Cover for a chain drive between two axles, low on the side of a machine where people walk. Quantity: 50 a year.

Datum is midway between the axles, at their height. The axles are 552 mm to either side. Chain and sprockets reach 57 mm above and below. A back tray is already there, 1,250 mm long and 146.6 mm high, with closed ends but open along top and bottom. Two standoffs tapped M8, at ±450 mm, end 45 mm in front of the tray's sheet. The tray's closed ends stop 1.7 mm short of the standoffs' ends.

The rear axle stops 14 mm short of the standoffs' ends. The front axle, 30 mm thick, goes on through and carries another sprocket further out. That sprocket has its own guard, whose back plate stays on: it stands 8.4 mm beyond the standoffs' ends and reaches 90 mm round the axle. The cover must come off without pulling that sprocket. It gets splashed and sometimes kicked, but carries nothing.

The tray closes the ends, so the cover only has to close front, top and bottom. That makes it a plain channel: 1.21 mm DC01 sheet, laser-cut and folded twice, 1,250 mm long and 150 mm high, with 45 mm legs. Inside it measures 147.6 mm, so it slips over the tray with 0.5 mm on each side. The legs also stiffen the long face against a kick.

The sprocket outside stops the cover from coming straight off. I therefore cut a 36 mm slot from the front axle's place out through the end of the face. With its two bolts out, the cover slides to the rear until the axle leaves the slot. Its front end is then still 75 mm behind the outer guard's plate, so the rear end is swung outward and the cover drawn out at a slant. Around the 30 mm axle there is 3 mm of air.

The slot bares the chain on the front sprocket, and only the outer guard covers it there. Between its plate and the cover's face a gap of 7 mm is left, and from the cover's end, past the slot's corner, it is 22 mm to the chain. ISO 13857 asks for 20 mm behind a slot of 6 to 8 mm, so that is enough.

At the slot's mouth it is not enough. The face is missing there, and between the plate and the tray's end 8.4 + 1.7 = 10.1 mm stand open, 36 mm wide and only 73 - 57 = 16 mm from the chain. For that the standard asks for at least 80 mm: a finger reaches the chain. The tray's front end must get a tongue 34 mm wide and 7 mm high, which stands in the slot's mouth and leaves 3 mm below the plate. The cover still slides off it to the rear. The machine must not run before the tongue is on, and never without the outer guard.

Two 9 mm holes at ±450 mm take the M8 bolts.

The part in CadQuery (millimetres):

```python
"""Link guard. The origin is midway between the axles, level with the standoffs' ends; x is up, y points to the front axle, z outward."""

import cadquery as cq

CASE = 1.21
SKIN_BEND = 2
CLEAR = {4: 4.5, 6: 7, 8: 9, 10: 11, 12: 13.5}
SHAFT = 30
CHAIN_12B = (19.05, 12.07, 11.68, 19.3, 16.1, 11.1)  # ISO 606: pitch, roller, inner width, outer width, plate height, tooth width
CHAIN_SLACK = 0.4  # sprockets stand so much closer than a taut chain would have them
LINK_PITCHES = 58
WHEELBASE = LINK_PITCHES * CHAIN_12B[0] - CHAIN_SLACK
LINK_GUARD_LONG, LINK_GUARD_H, LINK_PILLAR, LINK_GUARD_BOLTS = 1250, 150, 45, 900


def make_link_guard():
    half = LINK_GUARD_LONG / 2
    base = cq.Workplane("XY", origin=(0, 0, -LINK_PILLAR))
    inside = (
        base.box(LINK_GUARD_H - 2 * CASE, LINK_GUARD_LONG, LINK_PILLAR, centered=(True, True, False))
        .edges("|Y and >Z")
        .fillet(SKIN_BEND)
    )
    guard = (
        base.box(LINK_GUARD_H, LINK_GUARD_LONG, LINK_PILLAR + CASE, centered=(True, True, False))
        .edges("|Y and >Z")
        .fillet(SKIN_BEND + CASE)
        .cut(inside)
    )
    bolts = cq.Workplane("XY").rarray(1, LINK_GUARD_BOLTS, 1, 2).circle(CLEAR[8] / 2).extrude(CASE)
    slot = (
        cq.Workplane("XY")
        .center(0, half)
        .slot2D(LINK_GUARD_LONG - WHEELBASE + SHAFT + 6, SHAFT + 6, 90)  # it slides off the front axle to the rear
        .extrude(CASE)
    )
    return guard.cut(bolts).cut(slot)


result = make_link_guard()
```
